- Job: the movable stop that sets a hand pump's dose. It sits inside a sliding sleeve and strikes a fixed ring, 46 mm inside and 53 mm outside, with up to 30 N.
- Datum: clamp screw's axis and the sleeve's outer face.
- Sleeve: wall 2.3 mm; inner radius 26.9 mm at the slot's lower end, 28.0 mm at the upper; slot 5 mm wide. Behind its edges lie grooves 0.4 mm deep at 1.86 mm pitch with 45° flanks, one level with the screw.
- Striking face: 4.5 mm above the screw.
- Screw: M3 x 12, head 5.5 mm across flats and 2 mm high, entering from inside. It must not turn. The knob's thread lies 2 to 8 mm outside the sleeve.
- Pointer outside: located by its 2.5 mm hole, 4.55 mm below the screw.
- Behind: a fixed tube, 6.2 mm in from the datum face. The stop must back off 0.5 mm to slide.
- Steam at 121 °C; 8,000 a year.

The stop must hold 30 N even when the user clamps it lightly, so it locks by shape. Six teeth fit the sleeve's grooves. They bear on about 11 mm of width outside the slot: 30/(6 × 0.4 × 11) = 1.1 N/mm², low for PP.

The block is 16 mm wide, 12 mm high and 3.3 mm thick. Its back lies 5.6 mm behind the datum face, so backing off 0.5 mm still leaves 0.1 mm to the tube. The toothed face is curved to 26.9 mm, the sleeve's tightest radius, so it beds beside the slot at every setting and never rides on its outer edges.

A round key of 4.9 mm runs in the slot, and a 2.4 mm dowel on it locates the pointer. The screw's head is pressed into a hexagon pocket 5.42 mm across flats, which stops it turning and leaves 1.3 mm of floor.

Moulding in PP gives teeth, key and pocket in one shot without slides.

The part in CadQuery (millimetres):

```python
"""Stop segment. Z runs outward along the screw from the sleeve's outer face, Y up the slot."""

from math import cos, pi, radians, tan
import cadquery as cq

DRAFT = 0.6  # degrees
SLOPE = tan(radians(DRAFT))
PLAY = 0.4  # on the diameter, between mouldings
TIGHT = 0.08  # interference of the screw's head in its pocket, across flats
SLEEVE_TOP = 420
BORE = 37
MM_PER_ML = 1000 / (pi * BORE**2 / 4)
TICK_ML = 2
SLEEVE_D = 61
SLEEVE_WALL = 2.3
SLOT_W = 5
SLOT_Z = 291.5
SEGMENT_W, SEGMENT_H, SEGMENT_T, SEGMENT_UP, SEGMENT_DOWN, KEY_H = 16, 12, 3.3, 4.5, 7, 1.8
KEY_D, DOWEL_D, DOWEL_H = SLOT_W - PLAY / 4, 2.4, 1.1
RACK_PITCH = TICK_ML * MM_PER_ML
RACK_DEEP = 0.4
SEGMENT_TEETH = range(-3, 3)
TOOTH = [(-0.2, -0.85), (RACK_DEEP, -0.25), (RACK_DEEP, 0.25), (-0.2, 0.85)]
KEY = (0, KEY_D / 2 - SEGMENT_DOWN)
SCREW_D = 3
SCREW_AF = 5.5
SCREW_HEAD = 2


def rod(d, start, end, centre=(0, 0)):
    """A cylinder along Z."""
    return cq.Workplane("XY", origin=(*centre, start)).circle(d / 2).extrude(end - start)


def shield_r(z):
    """Outer radius of the sleeve's raised front at that height above the bench."""
    return SLEEVE_D / 2 - (SLEEVE_TOP - z) * SLOPE


r, back = shield_r(SLOT_Z) - SLEEVE_WALL, -SLEEVE_WALL - SEGMENT_T

# A cylinder along the slot, its crest at the sleeve's inner wall, with the rack's teeth around it
axis = (0, 0, -SLEEVE_WALL - r)
face = cq.Workplane("XZ", origin=axis).circle(r).extrude(SEGMENT_W, both=True)
for k in SEGMENT_TEETH:
    tooth = (
        cq.Workplane("XY", origin=axis)
        .polyline([(r + x, k * RACK_PITCH + y) for x, y in TOOTH])
        .close()
        .revolve(360, (0, 0), (0, 1))
    )
    face = face.union(tooth)

outline = cq.Sketch().rect(SEGMENT_W, SEGMENT_H).vertices().fillet(1)
segment = (
    cq.Workplane("XY", origin=(0, SEGMENT_UP - SEGMENT_H / 2, back))
    .placeSketch(outline)
    .extrude(SEGMENT_T + 1, taper=DRAFT)
    .intersect(face)
)

# A key runs in the slot, and its dowel carries the pointer
segment = segment.union(rod(KEY_D, back, KEY_H - SLEEVE_WALL, KEY))
segment = segment.union(rod(DOWEL_D, back, DOWEL_H, KEY))

nut = (
    cq.Workplane("XY", origin=(0, 0, back))
    .polygon(6, (SCREW_AF - TIGHT) / cos(pi / 6))
    .extrude(SCREW_HEAD)
)
segment = segment.cut(nut).cut(rod(SCREW_D + PLAY, back, 0))

result = segment
```
